An outdoor robot's two rear wheels are carried by gearboxes bolted to a pair of upright chassis rails. The wheels stand outboard, so their load tries to twist the rails. This cross piece joins the rails beside the wheel motors; one stands ahead of the axle and one behind.

Datum: mid-plane of the machine, ground level. x is sideways, z up.

- Rails: inner faces at x = ±192; lower edge at z = 125; an opening in the rail begins at z = 325.
- Wheel motors: radius up to 84 mm about an axle at z = 229. The piece's middle plane is 92 mm from that axle.
- Moment from each wheel: 292 N m standing, 730 N m in a bump, shared by the two pieces.
- Outdoors, wet and dusty. Weight matters.
- 2,000 a year.

Both wheels bend the cross piece the same way, so it carries a steady moment from rail to rail, and depth is what counts. I use nearly all the height there is, z = 128 to 322, which leaves 3 mm at the rail's edge and at its opening for the welds.

A flat S235 plate, laser-cut and welded to the rails at both ends, is enough. At 4 mm thick it leaves 6 mm to the motors. Three 80 mm holes along the middle take out about 0.47 kg where bending stress is lowest.

The weakest section is through a hole: 4 x (194³ - 80³) / 12 / 97 = 23,300 mm³. Half the bump moment, 365 N m, gives 16 MPa there. The outer holes stop 42 mm short of the rails, so the weld runs along full-depth plate.

The model, in OpenSCAD:

```openscad
// Axle web. Takes a wheel's moment off the rail beside the gearbox's flange: 292 N m standing and 730 in a bump, which leave 31 and 77 MPa in the rail.

$fn = 96;

rail_x = 192;
axle_web_z = [128, 322];
axle_web_t = 4;

eps = 0.01;

// Sketch in (x, z), extruded evenly to both sides of y = 0.
module cross_plate(t) {
    rotate([90, 0, 0])
        linear_extrude(height = t, center = true)
            children();
}

cross_plate(axle_web_t)
    difference() {
        translate([-rail_x, axle_web_z[0]])
            square([2 * rail_x, axle_web_z[1] - axle_web_z[0]]);
        for (x = [-110, 0, 110])
            translate([x, (axle_web_z[0] + axle_web_z[1]) / 2])
                circle(d = 80);
    }
```
